Four posts hold the bottom and top plates of a table box 74 mm apart and keep its thin walls in place. Both plates are 215 × 163 mm with 12 mm corner radii, and at each corner an M5 countersunk screw arrives 10.5 mm from the short side and 9 mm from the long side. The walls are 2 mm thick and 73.8 mm high. Their outer faces lie 1.2 mm inside the box's faces; the long walls end 18 mm from the short sides, and the short walls end 15 mm from the long sides. Walls are dropped in from above before the top plate goes on. Each post carries up to 200 N along its length. With one design for every corner, that makes 480 a year.

Load is no issue: 200 N on some 330 mm² is 0.6 MPa. The section is set by the corner and the walls, and it is constant, so an extrusion in 6063-T6 makes it without milling the grooves.

The section is 21 × 18 mm with an R12 outer corner that follows the plates. Each wall enters a groove 3.3 mm deep and 2.3 mm wide. That holds 3 mm of the wall with 0.15 mm of play on each face, so walls slide in by hand and need no screws.

The two sides differ in length, so neighbouring corners are mirror images. Tapping both ends alike, M5 and 13 mm deep in the middle of the section, lets a post be turned end for end and fit any corner. After sawing, the ends are faced to 74 mm, because the four lengths together decide whether the top plate lies parallel.

The model, in FreeCAD:

```python
"""Corner post."""

import math

import FreeCAD as App
import Part
from FreeCAD import Vector

UP = Vector(0, 0, 1)
DOWN = Vector(0, 0, -1)
PITCH = {2.5: 0.45, 3: 0.5, 4: 0.7, 5: 0.8, 6: 1, 8: 1.25}
POINT = 0.3  # height of a 118 degree drill's point, in diameters
TABLE_R = 12
TABLE_PLATE = 10
TABLE_H = 94
POST_W, POST_D, POST_H = 21, 18, TABLE_H - 2 * TABLE_PLATE
PANEL_T, PANEL_IN, PANEL_TONGUE = 2, 1.2, 3


def tap(solid, spot, way, d, depth):
    """A blind thread in a face that looks along way; it is drilled two pitches deeper."""
    pitch = PITCH[d]
    core, deep = d - pitch, depth + 2 * pitch
    thread = Part.makeCylinder(d / 2, depth, spot, -way)
    drill = Part.makeCylinder(core / 2, deep, spot, -way)
    tip = Part.makeCone(core / 2, 0, POINT * core, spot - way * deep, -way)
    return solid.cut(thread).cut(drill).cut(tip)


def post_section():
    """About the screw; the round corner lies toward +x, +y."""
    x, y, play = POST_W / 2, POST_D / 2, 0.15
    a, b, deep = PANEL_IN - play, PANEL_IN + PANEL_T + play, PANEL_TONGUE + 0.3
    return [(x - TABLE_R, y), (-x, y), (-x, y - a), (deep - x, y - a), (deep - x, y - b), (-x, y - b), (-x, -y), (x - b, -y), (x - b, deep - y), (x - a, deep - y), (x - a, -y), (x, -y), (x, y - TABLE_R)]


points = [Vector(x, y, -POST_H / 2) for x, y in post_section()]
centre = Vector(points[0].x, points[-1].y, -POST_H / 2)
middle = centre + Vector(1, 1, 0) * (TABLE_R * math.sqrt(0.5))
edges = Part.makePolygon(points).Edges
edges.append(Part.Arc(points[-1], middle, points[0]).toShape())
post = Part.Face(Part.Wire(edges)).extrude(Vector(0, 0, POST_H))
post = tap(post, Vector(0, 0, POST_H / 2), UP, 5, 13)
post = tap(post, Vector(0, 0, -POST_H / 2), DOWN, 5, 13)

result = post
Part.show(result)
```
